Operators fit a fresh pipette tip by pushing an arm down onto it while it stands in a post. Design the foot for that post; it also holds a 0.2 mL PCR tube, which needs a 6.2 mm hole.

Take the tube's axis as datum, on the plastic deck's surface, with y to the rear. The post stands at y = -30. It has a spigot 9.05 across and 6.5 long under an 11.5 mm shoulder. Expect a push of 30 N, not always straight. Two M3 screws come up through the deck at y = -15 and 48 and stand 4 mm proud. The deck has a cup for the tube's lower end.

A tray begins 13.5 mm to the right, a wall rises at y = 75, and a moving arm passes 8.7 mm above the deck. Drips and alcohol are normal here. 800 a year.

The post's spigot sets the thickness. At 7 mm, the plate takes all 6.5 mm of it and stays 1.7 mm under the passing arm. The hole is 9.0 across, so the spigot presses in with 0.05 mm of interference and its shoulder takes the push. Both through holes have a 0.4 mm lead-in.

I mill the plate from 6061 bar and anodise it black. A thread in plastic would creep under the rocking push on the post; aluminium keeps it.

The screw holes are blind: 4.8 mm of thread for the 4 mm that the screws offer, drilled 5.6 deep. That leaves the top closed, so drips cannot follow a thread through the deck. The plate is 24.5 wide, which stops 1.25 mm short of the tray, and 106 long. Its top edge is rounded by 2 mm and its corners by 5, for wiping.

The part in build123d (millimetres):

```python
"""Loader base. The origin is the middle of its underside, 13 mm behind the tube's axis; the y constants count from a point 83 mm behind that axis."""

from build123d import *

HIGH = (Align.CENTER, Align.CENTER, Align.MAX)
PITCH = {2.5: 0.45, 3: 0.5, 4: 0.7, 5: 0.8, 6: 1}
LEAD_IN = 0.4  # chamfer at the mouth of a seat
WELL_Y = -83  # the tube's axis
LOADER_Y = (-123, -17)
LOADER_W = 24.5
LOADER_T = 7
LOADER_R = 5
LOADER_EDGE_R = 2
TUBE_HOLE = 6.2  # 0.2 mL PCR tube
POST_Y = -113
POST_SPIGOT = 9
LOADER_SCREWS_Y, LOADER_TAP_DEEP, LOADER_DRILL_DEEP = (-98, -35), 4.8, 5.6


def middle(span):
    return (span[0] + span[1]) / 2


def extent(span):
    return span[1] - span[0]


def tapped(d, thread, drilled):
    """Blind tapped holes at the current locations, going down from z = 0."""
    Cylinder(d / 2, thread, align=HIGH, mode=Mode.SUBTRACT)
    Cylinder((d - PITCH[d]) / 2, drilled, align=HIGH, mode=Mode.SUBTRACT)


FLIP = Rot(180, 0, 0)

centre = middle(LOADER_Y)
with BuildPart() as base:
    with BuildSketch():
        RectangleRounded(LOADER_W, extent(LOADER_Y), LOADER_R)
    extrude(amount=LOADER_T)
    fillet(base.edges().group_by(Axis.Z)[-1], LOADER_EDGE_R)
    for y, d in ((POST_Y, POST_SPIGOT), (WELL_Y, TUBE_HOLE)):
        with Locations((0, y - centre, LOADER_T)):
            CounterSinkHole(d / 2, d / 2 + LEAD_IN, counter_sink_angle=90)
    with Locations(*[Pos(0, y - centre) * FLIP for y in LOADER_SCREWS_Y]):
        tapped(3, LOADER_TAP_DEEP, LOADER_DRILL_DEEP)

result = base.part
```
